This shaft carries the drive from a belt pulley on one side of a robot's wrist to a gear unit on the other, through the middle of a hollow shaft. The rear face of the gear unit's input hub is 0; distances run toward the pulley.

- Input hub: module 1 spline, 14 teeth, 25° flanks, teeth from -30 to -2 mm. It supports that end.
- Hollow shaft: 20 mm bore, turning at its own speed. A lip seal for 17 mm sits in its end, from 186.5 to 189.5 mm; the free lip is 16.4 mm across.
- Pulley: 17 mm bore, 5 mm keyway, from 193 to 215 mm.
- Ball bearing: 17 × 40 × 12 mm, from 217 to 229 mm, free to slide in its housing.
- Pulley and bearing go on at the bench; the shaft is then pushed through the seal into the hub.
- 26 N·m peak, 3,000 rpm. Grease on the hub's side of the seal.
- 400 a year.

The order of assembly shapes this shaft: its splined end must pass the seal without cutting it. The 14-tooth spline measures 16 mm over its tips, under the free lip's 16.4 mm. The key seat and circlip grooves all lie beyond the seal, so they never cross the lip. The teeth and the shoulder behind them do, with only 0.2 mm a side and nothing to centre them: a rolled strip of thin plastic film lines the lip while they pass, and is then drawn out.

The rest is a plain 17 mm bar, 258.5 mm long, which leaves 1.5 mm inside the hollow shaft. I turn the ends from 42CrMo4, hob the spline and grind the outside. The seal's track is induction hardened.

The spline is 26 mm long and tapers at its end to find the hub. The 11.3 mm neck behind it is the weakest section: 16 × 26,000 / (π × 11.3³) = 92 MPa of shear at peak, which this steel bears easily.

A key drives the pulley, and a circlip on either side holds it in line with its belt.

The part in CadQuery (millimetres):

```python
"""A5 input shaft, along z toward the pulley. The rear face of the input hub lies at z = -42."""

import math
import cadquery as cq

TIGHT = 0.012
KEYS = {17: (5, 5, 3, 2.3)}
KEY_LENGTH = {17: 14}
BEARINGS = {"6203": (17, 40, 12)}
CIRCLIPS = {17: (16.2, 1, 1.9)}
CLIP_PLAY = 0.1
SPLINE_ANGLE, SPLINE_PLAY, SPLINE_LONG, SPLINE_NECK = 25, 0.04, 26, 12
PULLEY_WIDE = 22
A5_LENGTH = 66
FORK = (-108, 100)
CASE_FACE = 120
BELT_Y = {"A5": 151}


def polar(r, angle):
    return r * math.cos(math.radians(angle)), r * math.sin(math.radians(angle))


def ring(inside, outside, low, high):
    """A plain ring about z."""
    return cq.Workplane("XY", origin=(0, 0, low)).circle(outside / 2).circle(inside / 2).extrude(high - low)


def clip_span(d, face, side):
    """The groove of a circlip that lies on a face: above it (side 1) or below (-1)."""
    return sorted((face - side * CLIP_PLAY, face + side * CIRCLIPS[d][1]))


def involute_outline(teeth, module, pressure, thinner, root_r, tip_r, z):
    """Involute teeth, one of them on +x."""
    pitch_r = module * teeth / 2
    base_r = pitch_r * math.cos(math.radians(pressure))
    middle_r = (base_r + tip_r) / 2
    step = 360 / teeth

    def half(r):
        involute = lambda a: math.tan(a) - a
        return math.degrees((math.pi * module / 2 - thinner) / (2 * pitch_r) + involute(math.radians(pressure)) - involute(math.acos(min(base_r / r, 1))))

    wheel = cq.Workplane("XY", origin=(0, 0, z)).moveTo(*polar(root_r, -half(root_r)))
    for k in range(teeth):
        mid = step * k
        wheel = (
            wheel.lineTo(*polar(base_r, mid - half(base_r)))
            .threePointArc(polar(middle_r, mid - half(middle_r)), polar(tip_r, mid - half(tip_r)))
            .threePointArc(polar(tip_r, mid), polar(tip_r, mid + half(tip_r)))
            .threePointArc(polar(middle_r, mid + half(middle_r)), polar(base_r, mid + half(base_r)))
            .lineTo(*polar(root_r, mid + half(root_r)))
            .threePointArc(polar(root_r, mid + step / 2), polar(root_r, mid + step - half(root_r)))
        )
    return wheel.close()


d = 17
r = (d + TIGHT) / 2
spline_teeth = d - 3
spline_tip = spline_teeth + 2
spline_root = spline_teeth - 2.5
neck_of = spline_root - 0.2

COVER_BEARING = BELT_Y["A5"] + PULLEY_WIDE + 2 - CASE_FACE
A5_SHAFT_END = FORK[0] + A5_LENGTH - SPLINE_LONG - 3.5
high = CASE_FACE + COVER_BEARING + BEARINGS["6203"][2]
neck = A5_SHAFT_END + SPLINE_LONG
shoulder = neck + SPLINE_NECK

# the spline's end is tapered, so that it finds its hub
shaft = (
    cq.Workplane("XZ")
    .polyline([
        (0, A5_SHAFT_END),
        (neck_of / 2, A5_SHAFT_END),
        (spline_tip / 2, A5_SHAFT_END + 3),
        (spline_tip / 2, shoulder),
        (r, shoulder + 2),
        (r, high - 0.5),
        (r - 0.5, high),
        (0, high),
    ])
    .close()
    .revolve(360, (0, 0), (0, 1))
)

# The pocket of the pulley's key
key_seat = (
    cq.Workplane("YZ", origin=(d / 2 - KEYS[d][2], 0, BELT_Y["A5"] + PULLEY_WIDE / 2))
    .slot2D(KEY_LENGTH[d], KEYS[d][0], 90)
    .extrude(KEYS[d][2] + 1)
)
shaft = shaft.cut(key_seat)

# The circlips that hold a pulley: the A5 pulley lies between two
for face, side in ((BELT_Y["A5"], -1), (BELT_Y["A5"] + PULLEY_WIDE, 1)):
    shaft = shaft.cut(ring(CIRCLIPS[d][0], d + 2, *clip_span(d, face, side)))

# The teeth of the spline, and the neck behind them
shaft = shaft.cut(ring(neck_of, d + 2, neck, shoulder))
teeth = involute_outline(
    spline_teeth, 1, SPLINE_ANGLE, SPLINE_PLAY, spline_root / 2, spline_tip / 2 + 0.1, A5_SHAFT_END
).extrude(SPLINE_LONG)
gaps = cq.Workplane("XY", origin=(0, 0, A5_SHAFT_END)).circle(d / 2 + 1).extrude(SPLINE_LONG).cut(teeth)

result = shaft.cut(gaps)
```
